A motor's shaft meets a 2 mm gear pin at a right angle, and this gear turns the motion through that corner. Let z = 0 be where the two axes cross. The motor's pinion has 8 teeth of module 0.5, shifted +0.3, and starts 5.65 mm from the pin's axis; it must be slowed 3:1. From here a 36-tooth wheel, shifted -0.4, is driven 4:1 on a parallel axis 11.25 mm away, between z = -1 and 1. The housing supports the gear at z = -4.45, and the next gear on the pin begins at z = 2.8. It runs greased at up to about 4,200 rpm and sees 0.003 N m from the motor at stall. We need 40,000 a year.

The ratios fix 24 face teeth and a 9-tooth pinion, made as one acetal moulding that runs on the steel pin with 0.1 mm of play.

The face teeth have little room along the radius. Inside 5.64 mm the motor pinion's rolling radius would fall below its base circle. Outside, the teeth come to a point: at 6.9 mm the land is only about 0.1 mm. The ring therefore runs from 5.85 to 6.9 mm. Its tips lie at z = -1.65, which is 0.65 mm below the 36-tooth wheel as it sweeps over.

The 9-tooth pinion is shifted +0.4 to match the wheel's -0.4 and keep the 11.25 mm centres. At stall its teeth carry 3 x 3 x 0.9 / 2.25 = 3.6 N on 2 mm of face, about 14 MPa. A 6 mm collar under them backs their lower ends. The web at the back is 1.2 mm thick.

The part in CadQuery (millimetres):

```python
"""Crown gear."""

import math
import cadquery as cq

LEAD_IN = 0.3
GEAR_PLAY = 0.1  # the greased bore on its pin, formed by a ground core pin
PIN_D = 2
MODULE, PRESSURE, BACKLASH, END_PLAY = 0.5, 20, 0.08, 0.1
ADDENDUM, DEDENDUM, SHORT_ADDENDA = 1.1, 1.35, {8: 0.8, 9: 0.9, 12: 1}  # in modules; long teeth would come to a point on the small pinions
PINION_TEETH = 8
PINION_SHIFT = 0.3
CROWN_TEETH, CROWN_IN, CROWN_OUT, CROWN_BACK, CROWN_WEB = 24, 5.85, 6.9, -4.4, 1.2
CROWN_TIPS, CROWN_ROOT, CROWN_EASE, CROWN_EDGE = -1.65, -2.7, 0.06, 0.15
CROWN_PINION, CROWN_COLLAR_D = (9, 0.4, CROWN_TIPS, 2.75), 6


def tan(degrees):
    return math.tan(math.radians(degrees))


def polar(radius, degrees):
    return radius * math.cos(math.radians(degrees)), radius * math.sin(math.radians(degrees))


def spur_outline(teeth, shift):
    """Involute teeth with fully rounded roots; the first one points along +x."""
    pitch, step = MODULE * teeth / 2, 360 / teeth
    base, root = pitch * math.cos(math.radians(PRESSURE)), pitch + MODULE * (shift - DEDENDUM)
    tip = pitch + MODULE * (shift + SHORT_ADDENDA.get(teeth, ADDENDUM))
    thickness = MODULE * (math.pi / 2 + 2 * shift * tan(PRESSURE)) - BACKLASH / 2

    def roll(radius):
        return math.acos(min(base / radius, 1))

    def half_angle(radius):
        return math.degrees(thickness / (2 * pitch) + tan(PRESSURE) - math.radians(PRESSURE) - math.tan(roll(radius)) + roll(radius))

    foot = root  # where the root's rounding runs into the flank
    for _ in range(12):
        gap = math.radians(step / 2 - half_angle(foot))
        lean = gap + roll(foot)
        foot = (root + foot * math.sin(gap) * (1 - math.sin(lean)) / math.cos(lean)) / math.cos(gap)
    start = base if base > foot + BACKLASH / 2 else foot
    middle = (start + tip) / 2

    def flank_point(k, side, radius):
        return polar(radius, k * step + side * half_angle(radius))

    outline = cq.Workplane("XY").moveTo(*flank_point(0, -1, foot))
    for k in range(teeth):
        if foot < start:
            outline = outline.lineTo(*flank_point(k, -1, start))
        outline = (
            outline.threePointArc(flank_point(k, -1, middle), flank_point(k, -1, tip))
            .lineTo(*flank_point(k, 1, tip))
            .threePointArc(flank_point(k, 1, middle), flank_point(k, 1, start))
        )
        if foot < start:
            outline = outline.lineTo(*flank_point(k, 1, foot))
        outline = outline.threePointArc(polar(root, (k + 0.5) * step), flank_point(k + 1, -1, foot))
    return outline.close()


def spur(teeth, shift, bottom, top):
    """A toothed disc."""
    return spur_outline(teeth, shift).extrude(top - bottom).translate((0, 0, bottom))


def crown_gap(radius):
    """The gap between two face teeth at that radius: a rack's, at the pressure angle that the pinion has there."""
    base = MODULE * PINION_TEETH / 2 * math.cos(math.radians(PRESSURE))
    rolling = radius * PINION_TEETH / CROWN_TEETH
    angle = math.acos(base / rolling)
    tooth = (math.pi / 2 + 2 * PINION_SHIFT * tan(PRESSURE)) / PINION_TEETH + tan(PRESSURE) - math.radians(PRESSURE)
    half = rolling * (tooth - math.tan(angle) + angle) + CROWN_EASE
    root, top = CROWN_ROOT, CROWN_TIPS + 0.5
    points = [(side * (half + (z + rolling) * math.tan(angle)), z) for side, z in ((-1, root), (1, root), (1, top), (-1, top))]
    return cq.Workplane("YZ", origin=(radius, 0, 0)).polyline(points).close().val()


teeth, sections = spur(*CROWN_PINION), [crown_gap(r) for r in (CROWN_IN - 0.05, CROWN_OUT + 0.05)]
gap = cq.Workplane(obj=cq.Solid.makeLoft(sections))

crown = (
    cq.Workplane("XY", origin=(0, 0, CROWN_BACK))
    .circle(CROWN_OUT)
    .extrude(CROWN_TIPS - CROWN_BACK)
    .faces(">Z")
    .edges()
    .chamfer(CROWN_EDGE)
)
crown = crown.cut(
    cq.Workplane("XY", origin=(0, 0, CROWN_BACK + CROWN_WEB)).circle(CROWN_IN).extrude(-CROWN_BACK)
)
for k in range(CROWN_TEETH):
    crown = crown.cut(gap.rotate((0, 0, 0), (0, 0, 1), k * 360 / CROWN_TEETH))

# the collar backs the small pinion's teeth
collar = cq.Solid.makeCone(
    CROWN_COLLAR_D / 2 + END_PLAY, CROWN_COLLAR_D / 2, CROWN_TIPS - CROWN_BACK, pnt=cq.Vector(0, 0, CROWN_BACK)
)
crown = crown.union(cq.Workplane(obj=collar)).union(teeth)
crown = crown.faces("<Z").workplane(origin=(0, 0, CROWN_BACK)).hole(PIN_D + GEAR_PLAY)
crown = crown.faces("<Z").edges(cq.selectors.RadiusNthSelector(0)).chamfer(LEAD_IN)

result = crown
```
